When power fails, a sprung pin must catch the motor shaft of a robot joint. I need the toothed wheel that it catches.

The wheel sits loose on a 16.94 mm shaft seat, between a shoulder and a circlip 2.3 mm apart. A disc spring, 24 mm outside and 0.8 mm high as fitted, shares that gap and clamps the wheel with up to 310 N. The wheel then slips at about 0.84 N m of shaft torque, which spares the gear.

The pin is 3 mm thick, moves parallel to the shaft at 18 mm radius, and crosses the wheel's full thickness. It may drop at 3,000 rpm. A load at rest may turn the shaft 70° at most before it is held. The space around is 50 mm across.

Four go into each robot, 4,800 a year.

The gap less the spring leaves 1.5 mm, so the wheel is a flat blank, laser-cut from spring steel and blackened. Its 17.2 mm bore turns freely on the seat when the clamp slips.

Six teeth give a 60° pitch, inside the 70° allowed. Each is 4 mm wide, so the 3 mm pin has about 38° of free turn in a gap. Twelve teeth would leave under 8°, and at 3,000 rpm the pin would have only 0.4 ms to drop in.

The teeth rise from 15.5 to 19 mm radius, past the pin's centre at 18 mm. At slip the pin pushes with 0.84 / 0.018 = 47 N, 2.5 mm above the root. On a section of 4 × 1.5 mm that bends the tooth with 29 MPa, which spring steel bears easily. The first blow is far harder, as the clamp does not soften the stop of the wheel itself. Its 1.26 kg mm² at 3,000 rpm hold 0.062 J. If pin and tooth together give 0.1 mm, which is an estimate, the force peaks at 2 × 0.062 / 0.0001 = 1,240 N and the tooth sees about 780 MPa. Soft strip would bend, so the blank must be cut from hardened and tempered strip with a yield point above 1,000 MPa. Drops at 3,000 rpm must still show that teeth and pin survive. Corners are rounded 0.5 mm.

The part in CadQuery (millimetres):

```python
"""Brake star."""

import cadquery as cq

STAR_BORE = 17.2
STAR_TEETH = 6
BIG_BRAKE = dict(t=1.5, root=15.5, tip=19, tooth=4, angle=135)

brake = BIG_BRAKE

teeth = (
    cq.Workplane("XY")
    .polarArray(brake["tip"] - 3, 0, 360, STAR_TEETH)
    .rect(6, brake["tooth"])
    .extrude(brake["t"])
)

star = (
    cq.Workplane("XY")
    .circle(brake["root"])
    .extrude(brake["t"])
    .union(teeth)
    .edges("|Z")
    .fillet(0.5)
    .faces(">Z")
    .workplane(origin=(0, 0, 0))
    .hole(STAR_BORE)
    .rotate((0, 0, 0), (0, 0, 1), brake["angle"] + 180 / STAR_TEETH)
)

result = star
```
